When a ball-guided slider is drawn out of its base for service, the row of 3.175 mm balls along each flank would fall out. Something must keep them in, and must not rub when the slider is back in place.

- The slider is 90 mm long. At each end a cap carries a round groove, 0.9 mm wide, with a floor of R5.35. Its centre lies 1.8 mm out from the slider's end face and 3.5 mm inboard of the ball line.
- In use the part travels inside a furrow in the base's track, 1.6 mm high, that ends 2.6 mm outboard of the ball line.
- It carries only the weight of 27 small balls, but must stay on in handling.
- It goes on and comes off by hand, without tools.
- Greasy surroundings, speeds to 980 mm/s.

There is one for each flank: 12,000 a year.

Between the balls' outer edge, at 1.59 mm from their line, and the furrow's floor at 2.6 mm there is 1.0 mm. A thin wire fits there. I take 0.6 mm, centred at 2.15 mm. It clears the balls by 0.26 mm and the floor by 0.15 mm, and has about 0.4 mm above and below, as the furrow's floor is round.

The wire runs straight for 93.6 mm along the row and ends in a hook of R5.65 at each cap, so its inside lies on the groove's floor. Each hook turns through 120 degrees. At 90 it would only lie across the cap; the further 30 degrees point back towards the slider, so it can't slip off sideways.

Spring-hard stainless 301 lets one hook open far enough to snap over its cap by hand and then close again. Both hooks lie in one plane, so the part is a simple job on a wire bender, and it fits either flank.

The part in CadQuery (millimetres):

```python
"""Ball retainer. A spring wire that keeps the loaded balls in when the slider is out of the base.

The origin is midway along the slider, 3.5 inboard of the ball line; x points outboard and y along the row."""

import math

import cadquery as cq

TURN_R = 3.5
WIRE_D, WIRE_X, WIRE_Y, WIRE_WRAP = 0.6, 2.15, 1.8, 120  # the ball retainer hooks round both return caps; in the base, the furrow keeps it on
WIRE_R = TURN_R + WIRE_X
SLIDER_L = 90

straight = SLIDER_L / 2 + WIRE_Y
wrap = math.radians(WIRE_WRAP)
end_x, end_y = WIRE_R * math.cos(wrap), straight + WIRE_R * math.sin(wrap)
mid_x, mid_y = WIRE_R * math.cos(wrap / 2), straight + WIRE_R * math.sin(wrap / 2)

path = (
    cq.Workplane("XY")
    .moveTo(end_x, -end_y)
    .threePointArc((mid_x, -mid_y), (WIRE_R, -straight))
    .lineTo(WIRE_R, straight)
    .threePointArc((mid_x, mid_y), (end_x, end_y))
)
start = cq.Plane(
    origin=(end_x, -end_y, 0),
    xDir=(0, 0, 1),
    normal=(math.sin(wrap), math.cos(wrap), 0),
)
wire = cq.Workplane(start).circle(WIRE_D / 2).sweep(path)

result = wire
```
